- Carries the nose of a 2.3 kg cleaning robot and rolls behind a swivelling fork.
- Pin: steel, 3 mm, fixed in the fork, 11 mm above the floor.
- Fork cheeks: about 14 mm apart at the pin. Free radius round the pin: 12 mm.
- Load about 7 N, and at most 10 N from ahead at a sill; 0.28 m/s.
- The fork swivels through half a turn whenever the robot backs up; the roller should hinder that as little as possible.
- Hair and grit get in; nobody will oil it.
- One per robot, 100,000 a year.

With the pin 11 mm up, the roller is 22 mm across. I make it 13 mm wide, which leaves about 0.5 mm at each cheek.

It turns on the pin without oil. The pressure is 7 / (3 x 13) = 0.2 MPa at 0.04 m/s, which PA6 runs dry on steel. The bore is 3.12 mm, for free running.

A flat tread would scrub across its full width each time the fork swivels. So the tread is crowned, 1.5 mm lower at its edges, and touches hard floor only near the middle.

Solid nylon this thick would shrink unevenly and go out of round. Both faces are cored down to a 2 mm web, which leaves a hub round the pin and a rim under the tread. The part is injection moulded and parted at the top of the crown. The gate lies on one face, off the tread.

CAD program (build123d, mm):

```python
"""Caster roller, drawn lying on its side: z runs along the pin, and z = 0 is the middle of its width."""

from build123d import *

RUN = 0.12
ROLLER_D = 22.0
ROLLER_W = 13.0
ROLLER_PIN_D = 3.0
SIDES = (1, -1)  # the faces at +z and -z


def outline(*corners):
    """A polygon; a third number rounds that corner."""
    area = sum(a[0] * b[1] - b[0] * a[1] for a, b in zip(corners, corners[1:] + corners[:1]))
    with BuildSketch() as sketch:
        Polygon(*[c[:2] for c in (corners if area > 0 else corners[::-1])], align=None)
        for x, y, r in (c for c in corners if len(c) > 2):
            fillet(sketch.vertices().sort_by_distance((x, y, 0))[0], r)
    return sketch.sketch


def turned(*corners):
    """A section in (r, z), revolved about z; its seam lies at the front."""
    with BuildPart() as solid:
        revolve(Plane.YZ * outline(*corners), Axis.Z)
    return solid.part


def take(*solids):
    add(list(solids), mode=Mode.SUBTRACT)


half, r = ROLLER_W / 2, ROLLER_D / 2
with BuildPart() as roller:
    with BuildSketch(Plane.YZ):
        with BuildLine():
            crown = ThreePointArc((r - 1.5, -half), (r, 0), (r - 1.5, half))
            Polyline(crown @ 1, (ROLLER_PIN_D / 2 + RUN / 2, half), (ROLLER_PIN_D / 2 + RUN / 2, -half), crown @ 0)
        make_face()
    revolve(axis=Axis.Z)
    take(*[turned((3.2, way * half), (3.4, way * 1.0), (r - 3.3, way * 1.0), (r - 3.1, way * half)) for way in SIDES])

result = roller.part
```
